The right leg of a rolling toy dinosaur doesn't move. It joins body to base and hides the drive wheel behind a robot-like hip and foot.

Datum: x rearward, y outward from the middle plane, z from the floor; mm.
- Body: its flank bulges to y 33. Three screws from inside, at (x, z) -13, 66; 12, 82.5; 33, 62; their bosses end at y 42.
- Base: two upright screws at (x, y) -16, 49 and 38, 50; seats at z 7.2.
- Wheel: 30 across, centre x 33, z 15, y 34 to 42. Loose leads run above and ahead of it and must not touch the tyre. Ahead of the tyre the base has a wall at x 16, up to z 22.7.
- Base ribs, up to z 17, pass out forward at y 35 to 44 and rearward at y 43 to 52. They stand on tongues of the base's floor, z 3 to 4.8, which reach y 46 in front and y 52.5 behind. Between the feet a nose 17.5 high passes forward.
- Left leg: the mirror image of this one; their front and rear walls meet at y 0.
- Carton: nothing beyond y 75.
- Load: up to 100 N from body to base.
- Must not scrape a hard floor.
- 60,000 a year.

Hip and skirt are one ABS shell, so no joint lies in the path from body to base. Three screws share the 100 N, about 33 N each.

The shell is injection moulded with 2 mm walls and opens toward the body, so the mould parts sideways. Bosses for the body's screws grow straight from the outer wall to y 42. The base's screws stand across that direction. They enter blocks 4.2 mm wide that reach in from the wall, and two side pins in the mould form their holes, 8.3 mm deep.

A curved rib, 1.1 mm thick at 16.5 mm radius round the axle, covers the tyre from above and, down to about z 23, from ahead; below that the base's wall stands before the tyre. The rib leaves the 15 mm tyre 0.9 mm of room, and with that wall it keeps the leads off.

The lower edge ends at least 2.5 mm above the floor. It is cut up to z 18.7 in front, over the nose and ribs, and to z 17.2 behind. Toward the body the edge follows the flank with 0.3 mm of room. The skirt reaches about 63 mm from the middle plane.

CAD program (build123d, mm):

```python
"""Leg right. It is drawn as the left leg, toward -y, and mirrored at the end. w is a distance from the middle plane; the chassis is the base."""

import functools
import math
from itertools import accumulate
from build123d import *

WALL = 2  # shells
DRAFT, PIN_DRAFT = 1.5, 0.7  # degrees: outer walls; bosses, ribs and cores
SHUT_OFF = 3.5  # degrees: the edges of notches, along which steel shuts on steel
GAP = 0.2  # between mouldings that lie against each other
FAR = 70  # beyond every shell
SCREW_D = 2.2
PILOT_D = 1.8
BOSS_D = 4.6
TORSO = [(-73, 163, -51, 163, 11, 2, 0), (-74, 151, -50, 151, 12, 2, 0), (-77, 140, -46, 142, 15.5, 2, 0), (-79, 127, -38, 133, 19, 2, 0), (-80, 112, -30, 124, 22.5, 2.1, 0),
         (-79, 97, -22, 116, 26, 2.2, 0), (-74, 78, -14, 110, 29, 2.3, 0), (-65, 57, -4, 105, 30.5, 2.4, 0), (-46.5, 41.5, 6, 103, 32, 2.5, 0), (-22, 29, 18, 102, 33, 2.6, 0),
         (12, 42, 35, 102, 33, 2.7, 0), (47, 51, 55, 101, 31, 2.7, 0), (87, 59, 76, 100, 27.5, 2.7, -0.04)]
LEG_SCREWS, LEG_SEAT_W = [(-13, 66), (12, 82.5), (33, 62)], 42
HIP = [(-27, 72), (-22, 89), (-4, 97.5), (21, 94.5), (44, 82), (57, 61), (45, 39), (0, 37.5), (-19, 50)]
HIP_CROWN = (1, 73)
LEG_DISCS, LEG_DISC_H = [(HIP_CROWN, 26), ((20, 42), 11)], 0.3  # barely raised, on hip and skirt: middle, across
HIP_ROWS = [(0, 104), (26, 101), (41, 97), (49, 91), (54, 79), (57.3, 55), (58.7, 28), (59, 8)]  # w, size of the outline in per cent
CLEAR = 2.5  # skirts and claws above the floor
SKIRT = [(CLEAR, -32, -26.5, 56, 64, 49, 60, 57), (16, -31.7, -25.5, 55, 62, 48.5, 58.5, 56.5), (28, -29, -20, 54, 60, 45, 56, 55), (42, -14, -5, 54, 59, 42, 54.5, 53), (56, 2, 9, 54, 58, 40, 54, 50), (70, 10, 16, 48, 50, 36, 46, 42)]
SKIRT_FLAT = 55.8  # a flat at the rear seam for the mould's gate
FRONT_HEM = 19  # between the feet the skirts end over the chassis's nose
RIB_T, RIB_TOP, RIB_PAIR = 1.1, 17, 3.9  # the chassis's ribs, and the mudguard's thickness; two run into each foot and heel, so far from the screws there
MUDGUARD = (16.5, 33, 45, 152)  # in each leg, over the tyre: radius, w of its free edge, from and to which angle
CUP_Z = 7.2  # top of the cups in which the chassis's screws sit
SKIRT_SCREWS, SKIRT_PILOT = [(-16, 49), (38, 50)], 8.3  # x, w
FOOT_W = 39.5
SILL_W = FOOT_W + RIB_PAIR  # the rib that runs from the toes to the heel
WHEEL_D = 30
AXLE_AT = (33, WHEEL_D / 2)
SIDE = Plane.XZ  # u along x, v along z, height toward the left


def slope(degrees):
    return math.tan(math.radians(degrees))


def curve(loop, closed=False):
    """A smooth line inside a polygon of (point, r): r rounds that corner tightly, 0 as widely as it can."""
    poles = []
    for k, (p, r) in enumerate(loop):
        legs = [loop[k - 1][0] - p, loop[(k + 1) % len(loop)][0] - p]
        before, after = (p + leg * min(2 * r / leg.length, 0.45) for leg in legs)
        poles += [before, p, after] if r else [p]
    if closed:
        poles = [(poles[0] + poles[-1]) / 2, *poles, (poles[0] + poles[-1]) / 2]
    return Edge.make_bspline(poles, [0, 0, *range(len(poles) - 1), len(poles) - 2, len(poles) - 2], 2)


def facing(loop):
    return sum(((a[0] - loop[0][0]).cross(b[0] - loop[0][0]) for a, b in zip(loop, loop[1:])), Vector()).normalized()


def inward(loop, closed):
    """For each corner of a flat polygon, the move that takes its sides in by 1."""
    normal, points = facing(loop), [p for p, _ in loop]
    sides = [normal.cross((b - a).normalized()) for a, b in zip(points, points[1:] + points[:1])]
    moves = [(a + b) / max(1 + a.dot(b), 0.05) for a, b in zip(sides[-1:] + sides, sides)]
    if not closed:
        chord = (points[-1] - points[0]).normalized()
        moves[0], moves[-1] = chord / chord.dot(sides[0]), chord / chord.dot(sides[-2])
    return moves


def ring(outline, height, inset=0.0, at=SIDE):
    """An outline of (u, v) or (u, v, r) at that height, drawn in by inset."""
    loop = [(at.from_local_coords((p[0], p[1], height)), p[2] if len(p) > 2 else 0) for p in outline]
    return [(p + move * inset, r) for (p, r), move in zip(loop, inward(loop, True))]


def sewn(faces):
    solid = Solid(Shell(faces))
    return solid if solid.volume > 0 else Solid(solid.wrapped.Reversed())


def sheet(edges):
    return Face.make_surface_from_curves(*edges) if len(edges) == 2 else Shell.make_loft([Wire([e]) for e in edges]).face()


def stack(*bands):
    """A solid through closed loops: smooth within a band, creased between bands, flat at both ends."""
    bands = [[curve(loop, True) for loop in band] for band in bands]
    return sewn([*map(sheet, bands), Face(Wire([bands[0][0]])), Face(Wire([bands[-1][-1]]))])


def through(rows):
    """A row as a function of 0 to 1, on curves that pass through the given rows and never overshoot them."""
    steps = [math.dist(a, b) for a, b in zip(rows, rows[1:])]
    rates = [[(v - u) / h for u, v in zip(a, b)] for a, b, h in zip(rows, rows[1:], steps)]
    slopes = [rates[0], *([2 * p * q / (p + q) if p * q > 0 else 0 for p, q in zip(a, b)] for a, b in zip(rates, rates[1:])), rates[-1]]
    starts = [0, *accumulate(steps)]

    def row(share):
        k = sum(start <= share * starts[-1] for start in starts[1:-1])
        t, h = (share * starts[-1] - starts[k]) / steps[k], steps[k]
        return [(1 + 2 * t) * (1 - t) ** 2 * a + t * (1 - t) ** 2 * h * p + t * t * (3 - 2 * t) * b + t * t * (t - 1) * h * q
                for a, b, p, q in zip(rows[k], rows[k + 1], slopes[k], slopes[k + 1])]
    return row


def stations(count, first=0.0, last=1.0):
    """Where a loft takes its sections: evenly, and closer at both ends, which keeps them from rippling."""
    fine = [0, 0.25, 0.5]
    return [first + (last - first) * s / count for s in (*fine, *range(1, count), *(count - s for s in fine[::-1]))]


def hull(rows, section, wall=0.0, ends=(0, 0), count=20):
    """A body lofted through arches, section(*row), and shut across their feet. wall moves its skin in (below 0: out).
    ends: the radius of each end's edge, or None where the room inside runs out through that end."""
    row, tiny = through(rows), 0.002

    def cut_at(share):
        loop, a, b = (section(*row(share + d)) for d in (0, -tiny, tiny))
        normal = facing(loop)
        rises = [abs((q[0] - p[0]).dot(normal)) for p, q in zip(a, b)]
        runs = [(q[0] - p[0]) / rise for p, q, rise in zip(a, b, rises)]
        moved = [(p + move * wall * math.hypot(1, 1.8 * math.tanh(run.dot(move.normalized()) / 1.8)), r) for (p, r), move, run in zip(loop, inward(loop, False), runs)]
        return moved, runs, sum(rises) / len(rises) / (2 * tiny)

    edges = [max(radius - wall, 0.4) if radius else 0 for radius in ends]
    past = [bool(wall) * 1 if radius is None else radius - wall - edge for radius, edge in zip(ends, edges)]
    span = -past[0] / cut_at(0)[2], 1 + past[1] / cut_at(1)[2]
    bands = [[cut_at(share)[0] for share in stations(count, *span)]]
    for share, way, edge in zip(span, (-1, 1), edges):
        if edge:
            last, runs, _ = cut_at(share)
            ahead = [[(p + run * way * edge * f, r) for (p, r), run in zip(last, runs)] for f in (0.7, 1)]
            nose = [[(p + ((loop[0][0] + loop[-1][0]) / 2 - p).normalized() * edge * f, r) for p, r in loop] for loop, f in zip(ahead, (0.3, 1))]
            bands = [[*nose[::-1], last], *bands] if way < 0 else [*bands, [last, *nose]]
    skins = [sheet([curve(loop) for loop in band]) for band in bands]
    rails = [[min(skin.edges(), key=lambda e: min((e @ 0 - band[a][side][0]).length + (e @ 1 - band[b][side][0]).length for a, b in ((0, -1), (-1, 0)))) for side in (0, -1)]
             for skin, band in zip(skins, bands)]
    mouths = [bands[0][0], bands[-1][-1]]
    chords = [Edge.make_line(loop[0][0], loop[-1][0]) for loop in mouths]
    if all(abs(loop[side][0].Y) < 1e-6 for loop in mouths for side in (0, -1)):
        floor = [Face(Wire([*chords, *sum(rails, [])]))]
    else:
        floor = [sheet([Edge(e.wrapped.Oriented(pair[0].wrapped.Orientation())) for e in pair]) for pair in rails]
    return sewn([*skins, *floor, *(Face(Wire([curve(loop), chord])) for loop, chord in zip(mouths, chords))])


def oval(x0, z0, x1, z1, w, full, sweep=0.0):
    """Half an oval from the belly (x0, z0) round the left side to the back (x1, z1). full: 2 an ellipse, more is squarer. sweep: how far its plane leans along x with w."""
    middle, half = Vector(x0 + x1, 0, z0 + z1) / 2, Vector(x1 - x0, 0, z1 - z0) / 2
    first, second = (f ** (2 / full) for f in (slope(15), math.sqrt(3) - 1))
    lean = w * first * slope(2 * DRAFT) / half.length
    quarter = [(1, 0), (1 - lean, first), (second, second), (first, 1)]
    return [(middle + half * t + Vector(sweep, -1, 0) * w * s, 0) for t, s in [*((-t, s) for t, s in quarter), *quarter[::-1]]]


def turned(profile, at=SIDE, centre=(0, 0)):
    """A round body from (radius, height) points, standing on that plane."""
    origin = at.from_local_coords((*centre, 0))
    return Solid.revolve(Face(Wire.make_polygon([origin + at.y_dir * r + at.z_dir * h for r, h in profile])), 360, Axis(origin, at.z_dir))


def post(centre, d, base, top, draft=PIN_DRAFT, at=SIDE):
    """A round post or pin, d across at base; it grows toward top by the draft (below 0: it shrinks)."""
    return turned([(0, base), (d / 2, base), (d / 2 + abs(top - base) * slope(draft), top), (0, top)], at, centre)


def block(outline, base, top, draft=PIN_DRAFT, at=SIDE):
    """A sharp-cornered outline at base; it grows toward top by the draft (below 0: it shrinks)."""
    loops = [[p for p, _ in ring(outline, h, -abs(h - base) * slope(draft), at)] for h in (base, top)]
    sides = [[loops[0][k - 1], loops[0][k], loops[1][k], loops[1][k - 1]] for k in range(len(outline))]
    return sewn([Face(Wire.make_polygon(points)) for points in (*loops, *sides)])


def box(u0, u1, v0, v1):
    return [(u0, v0), (u1, v0), (u1, v1), (u0, v1)]


def polar(centre, r, degrees):
    return centre[0] + r * math.cos(math.radians(degrees)), centre[1] + r * math.sin(math.radians(degrees))


def depth(room, at):
    """How far the room inside a shell reaches to the left at (x, z)."""
    return max(-point.Y for point, _ in room.find_intersection_points(Axis((at[0], 0, at[1]), (0, -1, 0))))


def pilot(at, base, length, plane=SIDE, shank=1):
    """The cored hole for a tapping screw, with its lead-in."""
    way = math.copysign(1, length)
    return turned([(0, base - way * shank), (SCREW_D / 2, base - way * shank), (SCREW_D / 2, base), (PILOT_D / 2, base + way * 0.3), (PILOT_D / 2 - abs(length) * slope(0.6), base + length), (0, base + length)], plane, at)


def sector(centre, r, wide, first, last, base, top, draft):
    """Part of a flat ring, from one angle to the other; it widens toward top by the draft (below 0: it narrows)."""
    corners = [SIDE.from_local_coords((*polar(centre, r + way * (wide / 2 + abs(h - base) * slope(draft)), first), h)) for way, h in ((-1, base), (1, base), (1, top), (-1, top))]
    return Solid.revolve(Face(Wire.make_polygon(corners)), last - first, Axis(SIDE.from_local_coords((*centre, 0)), SIDE.z_dir))


@functools.cache
def torso_body(wall=0.0):
    return hull(TORSO, oval, wall, count=24)


def hip_body(wall=0.0):
    def loop(w, share):
        outline = [(HIP_CROWN[0] + (x - HIP_CROWN[0]) * share / 100, HIP_CROWN[1] + (z - HIP_CROWN[1]) * share / 100) for x, z in HIP]
        return ring(outline, w - wall * (w / HIP_ROWS[-1][0]) ** 4, wall * min(share / 100, 1) ** 2)
    return stack([loop(*through(HIP_ROWS)(share)) for share in stations(32)])


def skirt_section(z, front, x1, w1, w2, x2, w3, rear):
    return [(Vector(x, -w, z), r) for x, w, r in ((front, 0, 0), (front + 1.5, 30, 0), (x1, w1, 3), ((x1 + x2) / 2 - 4, w2, 0), (x2, w3, 5), (rear - 1.5, 30, 0), (rear, 0, 0))]


@functools.cache
def skirt_body(wall=0.0):
    return hull(SKIRT, skirt_section, wall, (None, 0), 20)


@functools.cache
def make_leg_left():
    room = hip_body(WALL).fuse(skirt_body(WALL))
    ribs = [block(box(x - 2.1, x + 2.1, CUP_Z + 0.03, CUP_Z + SKIRT_PILOT + 2), w - 3, FAR, 0.6) for x, w in SKIRT_SCREWS]
    r, edge, *span = MUDGUARD
    mudguard = sector(AXLE_AT, r, RIB_T, *span, edge, FAR, 0.55)
    with BuildPart() as leg:
        add([hip_body(), skirt_body()])
        add([Pos(0, -LEG_DISC_H, 0) * (body & post(at, d, 50, FAR, -3)) for body, (at, d) in zip((hip_body(), skirt_body()), LEG_DISCS)])
        add(block(box(-50, 80, -5, CLEAR + 0.1), -1, FAR, 0.6), mode=Mode.SUBTRACT)
        add(block(box(SKIRT_FLAT, 70, -5, 30), -1, 20, 1), mode=Mode.SUBTRACT)
        add(room.cut(*ribs, mudguard, *(post(at, BOSS_D, LEG_SEAT_W, FAR) for at in LEG_SCREWS)), mode=Mode.SUBTRACT)
        add(torso_body(-0.3), mode=Mode.SUBTRACT)
        add(block(box(-40, -20, 0, FRONT_HEM - 0.3), SILL_W + 3, -1, 0.6), mode=Mode.SUBTRACT)  # the chassis's ribs pass here to nose, toes and heel
        add(block(box(44, 70, 0, RIB_TOP + GAP), SILL_W + 2 * RIB_PAIR + 1.5, -1, 0.6), mode=Mode.SUBTRACT)
        add(block(box(50, 70, 0, RIB_TOP + GAP), 24, -1, SHUT_OFF), mode=Mode.SUBTRACT)
        add([pilot(at, LEG_SEAT_W, depth(room, at) - LEG_SEAT_W - 1) for at in LEG_SCREWS], mode=Mode.SUBTRACT)
        add([pilot((x, -w), CUP_Z, SKIRT_PILOT, Plane.XY) for x, w in SKIRT_SCREWS], mode=Mode.SUBTRACT)
    return leg.part


shape = make_leg_left()

result = shape.mirror(Plane.XZ)
```
